A robot's tray has two upright walls of 3 mm polycarbonate, with 74 mm between their inner faces. Three of these parts a year hold the walls apart and together.

Measured from the tray's middle they sit at -145, -60 and 60 mm, all at one height, behind 4.5 mm holes in both walls. At -145 the holes are slots, 8.5 mm long.

The one at -145 is also the fixed axle of a belt roller, 73 mm long with an 8.2 mm bore. It is moved along the slots to tension the belt, and then has to stay put. Allow 80 N from the belt, across its middle. The two others stand inside the belt's loop, which is 24 mm high.

Pupils must be able to take either wall off alone.

The roller's bore settles the diameter: 8 mm, with 0.2 mm to turn in. The same bar serves at all three places. I saw it from 6061-T6 aluminium and face it to 74 mm, since that length sets the gap between the walls.

80 N in the middle of 74 mm gives 1.5 N m. On a solid 8 mm section that is 29 MPa, about a tenth of yield.

Both ends are tapped M4, 12 mm deep in a 15 mm hole. Each wall so has its own screws and comes off alone, which one long bolt would not allow. The holes leave 42 mm solid in the middle, where the bending is greatest. In the slots, the flat ends clamp the wall and hold the belt's tension. The rims have a 0.4 mm chamfer, so they don't cut into the polycarbonate.

The part in FreeCAD (millimetres):

```python
"""Tray tie."""

import FreeCAD as App
import Part
from FreeCAD import Vector

end_chamfer = 0.4
spacer_d, spacer_thread, spacer_drill = 8, 12, 15
tray_w = 74


def profile(corners):
    """Half of a section through the z axis, as (radius, z)."""
    points = [Vector(x, 0, z) for x, z in corners]
    return Part.Face(Part.makePolygon(points + points[:1]))


length = tray_w
ends = 2

r, c = spacer_d / 2, end_chamfer
tapped = [(2, 0), (2, spacer_thread), (1.65, spacer_thread), (1.65, spacer_drill), (0, spacer_drill + 1)]
far = [(x, length - z) for x, z in tapped] if ends == 2 else [(0, length)]
bar = profile([*tapped[::-1], (r - c, 0), (r, c), (r, length - c), (r - c, length), *far]).revolve(
    Vector(0, 0, 0), Vector(0, 0, 1), 360
)

result = bar
Part.show(result)
```
